This closes the lower tail of a tracked robot's welded hull, between the rear wall above and the floor below. Take the hull's middle at ground level as datum, y to the rear and z up. The inner faces of the neighbouring 2 mm steel panels meet the opening's two sides at (±290, 898, 426), (±290, 898, 275), (±365, 863, 205) and (±435, 815, 140) mm. The 3 mm floor ends at the last pair. The seams must be welded tight against dust and jets of water, and stones may strike from outside. Yearly need: 120.

The opening is three flat fields, one upright and two that slope in towards the floor. Three separate plates would add two seams, 730 and 580 mm long, to weld tight and keep straight. One sheet with two folds has none there.

The folds are gentle, about 27° and 10°, so a press brake makes both with ordinary tools. The blank is about 870 × 310 mm. I use 2 mm S235, the same thickness as the panels beside it, so that the outer faces run flush and the edges melt evenly. The inner bend radius is 2 mm.

Each outer edge stops 0.05 mm short of its seam line, which leaves a gap that a weld closes. It is too little to let every panel drop into place: half a degree at the upper fold alone moves the lower edge by about 1.4 mm. So the panel is clamped to its neighbours, dressed where an edge binds, and tacked before the seams are welded. There are no holes, since nothing is mounted here. Coating follows with the whole hull.

CAD program (build123d, mm):

```python
"""Tail panel, drawn about the brief's datum but at the front, at -y: half a turn about z brings it to the tail."""

from math import radians, tan
from build123d import *

BODY_LENGTH = 1800
BELLY_Z = 140
SKIN = 2  # all outer panels; the sizes below are to their inner faces
SEAM = 0.05
END_Y = BODY_LENGTH / 2 - SKIN
BEVEL = 44  # the 45 degree bands above and below the side walls
FENDER_Z = 382
WALL_LOW = FENDER_Z + BEVEL
WELL_X = 290
TUB_X = 435
NOSE_CREASE_Z = 275
NOSE_KNEE = (365, -863, 205)
NOSE_FOOT = (TUB_X, -815, BELLY_Z)
LEAD_HOLE = 20
POD_BRACKET_SCREWS = [(x, z) for x in (-82, 82) for z in (360, 410)]
CAMERA_Z = 378
CAMERA_PITCH = 102
CAMERA_SCREWS = [(s * CAMERA_PITCH / 2, CAMERA_Z) for s in (-1, 1)]
POD_LEADS = [(0, CAMERA_Z), (62, 408)]
RIVET_HOLE = {4: 6, 5: 7, 6: 9}


def facing(points, inside):
    """A facet's corners, anticlockwise from outside, and its outward normal."""
    points = [Vector(p) for p in points]
    normal = sum((a.cross(b) for a, b in zip(points, points[1:] + points[:1])), Vector()).normalized()
    return (points, normal) if normal.dot(points[0] - Vector(inside)) > 0 else (points[::-1], -normal)


def inset(points, normal, amounts):
    """The facet with each side, from its corner of the same number, moved inward."""
    inward = [normal.cross(b - a).normalized() for a, b in zip(points, points[1:] + points[:1])]
    moved = []
    for k, p in enumerate(points):
        m, n, c = inward[k - 1], inward[k], inward[k - 1].dot(inward[k])
        moved.append(p + (m * (amounts[k - 1] - c * amounts[k]) + n * (amounts[k] - c * amounts[k - 1])) / (1 - c * c))
    return moved


def folded(facets, inside, t, r):
    """One sheet, t thick outside the given facets, each bent at radius r from the first that shares a side with it."""
    facets, mates = [facing(f, inside) for f in facets], {}
    for j, (g, _) in list(enumerate(facets))[1:]:
        i, k, m = next((i, k, m) for i, (f, _) in enumerate(facets) for k in range(len(f)) for m in range(len(g))
                       if (f[k] - g[(m + 1) % len(g)]).length + (f[(k + 1) % len(f)] - g[m]).length < 1e-6)
        mates[i, k], mates[j, m] = (j, m), (i, k)
    angle = {key: facets[key[0]][1].get_angle(facets[mate[0]][1]) for key, mate in mates.items()}
    flats = [inset(f, n, [r * tan(radians(angle[i, k] / 2)) if (i, k) in mates else SEAM for k in range(len(f))]) for i, (f, n) in enumerate(facets)]
    solids = [Solid.extrude(Face(Wire.make_polygon(f)), n * t) for f, (_, n) in zip(flats, facets)]
    for (i, k), (j, m) in mates.items():
        if i < j:
            a, b, n = flats[i][k], flats[i][(k + 1) % len(flats[i])], facets[i][1]
            way = (b - a).normalized()
            low, high = max(0, (flats[j][(m + 1) % len(flats[j])] - a).dot(way)), min((b - a).length, (flats[j][m] - a).dot(way))
            a, b = a + way * low, a + way * high
            solids.append(Solid.revolve(Face(Wire.make_polygon([a, b, b + n * t, a + n * t])), angle[i, k], Axis(a - n * r, n.cross(facets[j][1]))))
    return solids[0].fuse(*solids[1:], tol=1e-5).clean()


def drill(points, d, plane=Plane.XY, depth=None):
    """Holes down from a plane, or right through; a tapped through hole is drawn at its thread's diameter."""
    start = plane if depth else plane.offset(3000)
    add([Solid.make_cylinder(d / 2, depth or 6000, Plane(start.from_local_coords((*p, 0)), z_dir=-plane.z_dir)) for p in points], mode=Mode.SUBTRACT)


HULL_MIDDLE = (0, 0, 500)
pod = False

rows = [(WELL_X, -END_Y, WALL_LOW), (WELL_X, -END_Y, NOSE_CREASE_Z), NOSE_KNEE, NOSE_FOOT]
with BuildPart() as panel:
    add(folded([[a, b, (-b[0], *b[1:]), (-a[0], *a[1:])] for a, b in zip(rows, rows[1:])], HULL_MIDDLE, SKIN, SKIN))
    if pod:
        drill(POD_BRACKET_SCREWS + CAMERA_SCREWS, RIVET_HOLE[4], Plane.XZ)
        drill(POD_LEADS, LEAD_HOLE, Plane.XZ)

result = panel.part
```
